- Needed: 3,000 a year, one for each indoor delivery robot.
- It holds a 3.8 kg battery down, and stops it sliding lengthwise when the robot brakes at 2 m/s² or crosses a lift sill.
- Datum: battery centre, on the floor of its tray. Battery: 130 (x) × 180 (y) × 88 mm high.
- A foam pad 6 mm thick and 160 mm long lies between part and battery, and should be squeezed by 2 mm.
- Four M4 threads lie under the tray floor at x = ±11, y = ±104. They are reached from above.
- Keep clear: carrying handles on the battery's top from x = ±34 outward, and plugs in its rear face, the nearest from x = 30.
- A technician removes it to change the battery.

The pull is small: braking asks for 3.8 × 2 = 7.6 N. What matters is that the strap fits closely and comes off easily. A hat folded from 1.5 mm galvanised sheet does both, with four bends and no buckle to wear out.

Its legs stand 181 mm apart inside, 0.5 mm clear of the battery at each end, so they also stop it lengthwise. The top's underside is 92 mm above the tray: 88 mm of battery and 4 mm of squeezed foam. The foam takes up the battery's height tolerance and keeps it from rattling.

A width of 40 mm leaves 14 mm to the handles and 10 mm to the nearest plug, so the battery can be unplugged and gripped around it. The feet reach out to y = ±112. Their 4.5 mm holes lie 12 mm outside the legs' outer faces, which leaves room for the screw heads and a driver from above.

The part in CadQuery (millimetres):

```python
"""Battery strap."""

import cadquery as cq

CLEAR = {3: 3.4, 4: 4.5, 5: 5.5, 6: 6.6, 8: 9}  # ISO 273 clearance holes
BATTERY = (130, 180, 88)
TRAY_T = 1.5
TRAY_L = 224
STRAP_W = 40
STRAP_HOLES = (22, 208)
FOAM_T, FOAM_SQUEEZE = 6, 2

end, side, top = TRAY_L / 2, BATTERY[1] / 2 + 0.5, BATTERY[2] + FOAM_T - FOAM_SQUEEZE
near = [(-end, 0), (-side, 0), (-side, top), (side, top), (side, 0), (end, 0)]
far = [
    (end, TRAY_T),
    (side + TRAY_T, TRAY_T),
    (side + TRAY_T, top + TRAY_T),
    (-side - TRAY_T, top + TRAY_T),
    (-side - TRAY_T, TRAY_T),
    (-end, TRAY_T),
]

strap = cq.Workplane("YZ").polyline(near + far).close().extrude(STRAP_W / 2, both=True)

# the inside radius of the bends is the sheet thickness
strap = strap.edges("|X").edges("not(<Y or >Y)").edges("not(<Z or >Z)").fillet(TRAY_T)
strap = strap.edges("|X").edges("not(<Y or >Y)").edges("<Z or >Z").fillet(2 * TRAY_T)

holes = cq.Workplane("XY").rarray(*STRAP_HOLES, 2, 2).circle(CLEAR[4] / 2).extrude(TRAY_T)
result = strap.cut(holes)
```
